- The bearing on which a track spotlight's stem turns under its adapter; it also limits the turn, to protect the leads.
- Datum: swivel axis, z = 0 on the stem's top face (20 mm diameter, M2.5 threads at x = ±6).
- The adapter's plastic boss is 20 mm outside with a 15 mm bore, and rests at z = 3.
- Beside the boss, a stop rib 2.4 mm wide lies between radii 10 and 13 mm, from z = 3.4 to 6.
- A clamp washer must seat at z = 9.9; screws pass through it into the stem.
- A lead bush of 5.9 mm diameter passes up the middle.
- Turn: at least 300°. A hand puts 2 N·m on either end.
- 100,000 a year, indoors, visible from below.

The turn limit decides the shape: a finger strong enough for 2 N·m, yet narrow enough to leave the travel. Die-cast zinc, painted, gives that strength in one piece with the bearing.

The finger rises 2.6 mm from a 3 mm flange. Its flanks converge toward the axis so that each lies flat on the rib. The rib and finger together take 22°, which leaves 338°.

At 11.6 mm radius the hand's torque is 172 N. Acting 1.5 mm above the finger's root, it gives about 175 MPa, against a yield near 220. In the flange, 2.5 mm blends lead into the finger.

The spigot is 14.8 mm in diameter, 0.1 mm a side inside the boss, with 1° of draft. It ends at z = 9.9, so the screws clamp metal to metal and the plastic stays free to turn.

A cored slot, 10.8 × 7 mm at the top, passes the lead bush. Two 2.9 mm holes take the screws.

The model, in OpenSCAD:

```openscad
// Bushing.

$fn = 96;

// degrees
DRAFT = 1;
SLIGHT = 0.5;
PLAY = 0.2;  // between moulded pieces that slide
CLEAR = 2.9;  // holes for screws

FLOOR_T = 1.8;
STEM_D = 20;
BOSS_H = 3;
FLANGE_H = 3;
SEAM = 0.2;
STOP_R = 13;
LUG_W = 2.4;
LUG_H = 2.6;
// the finger's flank lies flat on the lug when their middles are STOP_ARC apart
FINGER_AT = 90;
STOP_ARC = 11;
FINGER_BLEND = 2.5;
SPIGOT_D = 14.8;
EARTH_T = 1.2;
WAVE_HIGH = 0.9;
CLAMP_HOLE = 6;
CLAMP_Z = FLOOR_T + EARTH_T + WAVE_HIGH;
SWIVEL_SCREWS = [[-6, 0], [6, 0]];

height = BOSS_H + CLAMP_Z;
eps = 0.01;

function polar(radius, angle) = radius * [cos(angle), sin(angle)];

// Half the angle that the finger spans at a radius.
function half_angle(radius) = STOP_ARC - asin(LUG_W / 2 / radius);

// Point of the finger's flank at a radius; side is -1 or 1.
function flank(radius, side) = polar(radius, FINGER_AT + side * half_angle(radius));

// Finger outline, rooted inside the flange.
module finger_plan() {
    root = STEM_D / 2 - 1;
    tip = STOP_R - PLAY;
    steps = 6;
    polygon([
        flank(root, -1),
        for (i = [-steps:steps]) polar(tip, FINGER_AT + i / steps * half_angle(tip)),
        flank(root, 1)
    ]);
}

// Hollow of the blend between flange and finger, flared at both rims.
module blend_cutter() {
    translate([0, 0, -eps])
        cylinder(h = FLANGE_H + 2 * eps, r = FINGER_BLEND);
    translate([0, 0, -eps])
        cylinder(h = SEAM + eps, r1 = FINGER_BLEND + SEAM + eps, r2 = FINGER_BLEND);
    translate([0, 0, FLANGE_H - SEAM])
        cylinder(h = SEAM + eps, r1 = FINGER_BLEND, r2 = FINGER_BLEND + SEAM + eps);
}

// Webs that blend the finger's flanks into the round of the flange.
module finger_blends() {
    reach = STEM_D / 2 + FINGER_BLEND;
    aside = FINGER_BLEND - LUG_W / 2;
    touch = norm([sqrt(reach * reach - aside * aside), LUG_W / 2]);
    swing = STOP_ARC + asin(aside / reach);
    right = polar(reach, FINGER_AT - swing);
    left = polar(reach, FINGER_AT + swing);

    difference() {
        linear_extrude(FLANGE_H)
            polygon([[0, 0], right, flank(touch, -1), flank(touch, 1), left]);
        for (centre = [right, left])
            translate(centre) blend_cutter();
    }
}

module flange() {
    hull() {
        cylinder(h = FLANGE_H, r = STEM_D / 2 - SEAM);
        translate([0, 0, SEAM])
            cylinder(h = FLANGE_H - 2 * SEAM, r = STEM_D / 2);
    }
    hull() {
        linear_extrude(FLANGE_H) offset(delta = -SEAM) finger_plan();
        translate([0, 0, SEAM])
            linear_extrude(FLANGE_H - 2 * SEAM) finger_plan();
    }
    finger_blends();
}

// Drafted spigot with a fillet at its foot.
module spigot() {
    fillet = 2 * SEAM;
    fillet_x = SPIGOT_D / 2 + fillet * (1 / cos(DRAFT) - tan(DRAFT));
    steps = 12;
    rotate_extrude()
        polygon([
            [0, FLANGE_H - SEAM],
            [fillet_x, FLANGE_H - SEAM],
            for (i = [0:steps])
                [fillet_x, FLANGE_H + fillet] + polar(fillet, 270 - i / steps * (90 - DRAFT)),
            [SPIGOT_D / 2 - height * tan(DRAFT), FLANGE_H + height],
            [0, FLANGE_H + height]
        ]);
}

module stop_finger() {
    h = LUG_H + SEAM;
    inset = h * tan(SLIGHT);
    root = STEM_D / 2 + 0.3;
    translate([0, 0, FLANGE_H - SEAM])
        difference() {
            hull() {
                linear_extrude(eps) finger_plan();
                linear_extrude(h) offset(delta = -inset) finger_plan();
            }
            translate([0, 0, -eps])
                cylinder(h = h + 2 * eps, r1 = root, r2 = root + inset);
        }
}

// Slot along x that narrows downwards; length and width are those at the top.
module drafted_slot(length, width, h, taper) {
    hull()
        for (side = [-1, 1])
            translate([side * (length - width) / 2, 0, 0])
                cylinder(h = h + eps, r1 = width / 2 - h * tan(taper), r2 = width / 2);
}

difference() {
    union() {
        flange();
        spigot();
        stop_finger();
    }

    // way for the leads
    translate([0, 0, -eps])
        rotate(90)
            drafted_slot(SPIGOT_D - 4, CLAMP_HOLE + 1, FLANGE_H + height + eps, 1.5);

    // notches for the screws
    for (x = [-SWIVEL_SCREWS[1][0] - 1, SWIVEL_SCREWS[1][0] + 1])
        translate([x, 0, FLANGE_H])
            drafted_slot(CLEAR + 2.5, CLEAR + 0.5, height, 1.5);

    for (at = SWIVEL_SCREWS)
        translate([at[0], at[1], -eps])
            cylinder(h = FLANGE_H + height + 2 * eps, d = CLEAR);
}
```
